The magnets of a servo rotor are wrapped in 0.25 mm glass tape, and each end of the wrap must be held down at 4,500 rpm and 120 °C. Distances run outward from the core's end face. There an aluminium end plate has a rim 67.4 mm across, on which the tape lies from 3 to 5.4 mm, then a lip 67.9 mm across up to the rim's end at 7 mm; the rim's bore is 63 mm. The rotor passes through a 70.5 mm stator bore and needs 0.4 mm of clearance all round. Nothing may reach beyond 9 mm. Two per motor make 24,000 a year.

A thin ring shrunk over tape and lip holds the wrap without a fastener. I turn it from 6061-T6 tube. Aluminium draws no flux from the magnets beside it, and it grows with the aluminium end plate, so the grip stays when hot.

The bore is 67.82 mm, 0.08 mm under the lip and the taped rim. If the plate did not yield at all, the hoop stress would be 0.08 / 67.9 x 70,000 = 82 MPa, well under the alloy's yield. Heating the ring by about 50 K removes the interference, and somewhat more lets it slip on. A small chamfer leads it over the tape.

The outside is 69.5 mm, which leaves 0.5 mm to the stator and a wall of 0.84 mm. The ring starts at 3.3 mm, so it covers 2.1 mm of tape. An inward flange 0.8 mm thick stops it against the rim's end, and it ends at 7.8 mm.

CAD program (FreeCAD, mm):

```python
"""Bandage ring."""

import FreeCAD as App
import Part
from FreeCAD import Vector

FIRM = 0.08
CORE_D = 63
MAGNET_T = 3
BANDAGE_T, PLATE_T, RIM_D, RIM_H, RING_FLANGE = 0.25, 3, 67.4, 7, 0.8


def section(profile):
    """Half of a round piece's section, through corners (r, z), to revolve about z."""
    points = [Vector(r, 0, z) for r, z in profile]
    return Part.Face(Part.makePolygon(points + points[:1]))


MAGNET_R = CORE_D / 2 + MAGNET_T
RIM_LIP_R, RIM_BORE_R = RIM_D / 2 + BANDAGE_T, CORE_D / 2
RING_FROM = PLATE_T + 0.3
RING_INSIDE = [(RIM_LIP_R - FIRM / 2 + 0.2, RING_FROM), (RIM_LIP_R - FIRM / 2, RING_FROM + 0.3), (RIM_LIP_R - FIRM / 2, RIM_H), (RIM_BORE_R, RIM_H), (RIM_BORE_R, RIM_H + RING_FLANGE)]

ring = section([*RING_INSIDE, (MAGNET_R + BANDAGE_T, RIM_H + RING_FLANGE), (MAGNET_R + BANDAGE_T, RING_FROM)]).revolve(Vector(0, 0, 0), Vector(0, 0, 1), 360)

result = ring
Part.show(result)
```
